Two of these walls stand at the ends of a transformer case 610 mm deep, and carry its covers and lid. Datum: bottom edge (z), middle of the depth (y), outer face (x inward), in mm.

- Floor pan inside, with a 32 mm rim: M6 nuts at y 0 and ±250, z 18.
- Front and rear covers close against y ±305, with M6 screws at x 17, z 18, 357 and 696. Each cover's upper lip leans into the case from x 43 inward and must pass.
- The lid rests on the top edge at z 862; M6 screws enter through its skirt at y ±180, z 842.
- Air-outlet screens inside: M6 nuts at y ±240, z 734 and 804.
- Conduit of trade size 2-1/2 (75.4 mm hole) enters near the front, on either side of the unit, below the coils at z 141. Unused entries stay closed.
- Covers and lid are fitted from outside.
- One design for both sides: 4,000 a year.

One wall has to serve left and right, and hold everything that closes the case. It is a shallow channel of 1.5 mm DC01, 610 mm deep and 862 mm high, punched on a turret, folded and powder-coated.

Both upright edges fold in 42 mm. The folds stiffen the wall and give the covers a flat seat, and they end 1 mm short of the leaning lip at x 43. Holes of 7 mm in the folds, and near the top, take weld nuts, because nobody can hold a loose nut behind a closed cover. Where the nuts sit on the pan and screens, the wall has plain 8 mm holes.

The knockouts are centred at z 82. They span z 44 to 120, above the pan's 32 mm rim and below the coils. Each disc is sheared round but for small bridges and set in 0.8 mm, so it closes the hole until it is struck out.

There is a knockout near both the front and the rear edge. Turned half a turn for the other side, the panel again has one at the front.

The model, in build123d:

```python
"""Side panel. The origin is at the foot of its outer face; the folds point to -x."""

from build123d import *

SIDES = (-1, 1)
UP = (0, 0, 1)
LEFT = (-1, 0, 0)
STANDING = (Align.CENTER, Align.CENTER, Align.MIN)
WELD_NUT_HOLE = 7
CASE_W, HEIGHT, FOOT_H = 762, 940, 76
CASE_D = 610
SKIN = 1.5
SIDE_FOLD = 42
LID_SEAT = 1.9  # below the lid's top, where its bends rest on the side panels
SIDE_H = HEIGHT - FOOT_H - LID_SEAT
SCREW_X, SCREW_LOW, SCREW_STEP = 364, 18, 339
SCREW_ROWS = [SCREW_LOW + row * SCREW_STEP for row in range(3)]
SLOT_W = 8
LID_SCREW_YS, LID_SCREW_DOWN = (-180, 180), 22  # in the side skirts
SIDE_SCREW_YS = (-250, 0, 250)  # side panel to floor pan
SCREEN_Y, SCREEN_Z = 220, 860  # the middle of a guard's face, behind each lip
SCREEN_SCREWS, SCREEN_SCREW_IN = (-50, 20), 20  # in each tab, below the lid's skirt
KNOCKOUT_D, KNOCKOUT_STEP = 75.4, 0.8  # NEMA 250, trade size 2-1/2 conduit
KNOCKOUT_Y, KNOCKOUT_UP = 240, 82  # in the cool air below the coils


def bent(plane, middle, thickness, radius=None):
    """The section of a strip that is bent along its middle line."""
    with BuildSketch(plane) as section:
        with BuildLine():
            FilletPolyline(*middle, radius=(radius or thickness) + thickness / 2)
        trace(line_width=thickness)
    return section.sketch


def channel(plane, height, flange, thickness):
    """A channel with its back on the plane's y axis, open toward -x."""
    tip, back, y = -flange, -thickness / 2, (height - thickness) / 2
    return bent(plane, [(tip, -y), (back, -y), (back, y), (tip, y)], thickness)


SIDE_NUTS = [Plane((SCREW_X - CASE_W / 2, sy * CASE_D / 2, z), z_dir=(0, -sy, 0)) for sy in SIDES for z in SCREW_ROWS]
SIDE_NUTS += [Plane((0, y, HEIGHT - FOOT_H - LID_SCREW_DOWN), z_dir=LEFT) for y in LID_SCREW_YS]

with BuildPart() as panel:
    extrude(channel(Plane.XY, CASE_D, SIDE_FOLD, SKIN), SIDE_H, dir=UP)
    with Locations(*SIDE_NUTS):
        Hole(WELD_NUT_HOLE / 2, SKIN)
    with Locations(*[Plane((0, y, SCREW_LOW), z_dir=LEFT) for y in SIDE_SCREW_YS]):
        Hole(SLOT_W / 2, SKIN)
    with Locations(*[Plane((0, sy * (SCREEN_Y + SCREEN_SCREW_IN), SCREEN_Z + up - FOOT_H), z_dir=LEFT) for sy in SIDES for up in SCREEN_SCREWS]):
        Hole(SLOT_W / 2, SKIN)
    with Locations(*[Plane((0, sy * KNOCKOUT_Y, KNOCKOUT_UP), z_dir=LEFT) for sy in SIDES]):  # sheared round but for their bridges
        Cylinder(KNOCKOUT_D / 2, SKIN + KNOCKOUT_STEP, align=STANDING)
        Hole(KNOCKOUT_D / 2, KNOCKOUT_STEP)

result = panel.part
```
